- Tells the fitter which air cylinder this is and what it may bear: type, bore, stroke, 10 bar, −20 to +80 °C.
- Sits on the same side as the air ports, where it can be read after mounting.
- Surface: clear anodised aluminium, 55 mm long. Measured left from the middle of the face, the flat runs from a switch slot's rounded edge at 1.65 mm to the start of a rounded corner at 22 mm.
- Switches slide along that slot and must not catch.
- Oil mist, wiping with rags, −20 to +80 °C.
- 1,500 a year.

The flat strip is 20.35 mm wide, so the label can be 17 mm wide and 38 mm long and still stay on it. Centred 12 mm left of the middle of the face, it keeps 1.85 mm from the slot's rounded edge and 1.5 mm from the rounded corner, which would otherwise lift its edge.

Printed polyester film with an adhesive back stands oil and the temperature range. Yellow makes it easy to find on a grey barrel. At 0.1 mm it adds almost nothing to the cylinder's width.

A steel-rule die cuts it. The corners have a 2 mm radius, because square ones peel first when a rag passes over them.

The model, in CadQuery:

```python
"""Label."""

import cadquery as cq

LABEL_W = 17
LABEL_L = 38
LABEL_R = 2
LABEL_T = 0.1

result = (
    cq.Workplane("XY")
    .rect(LABEL_W, LABEL_L)
    .extrude(LABEL_T)
    .edges("|Z")
    .fillet(LABEL_R)
)
```
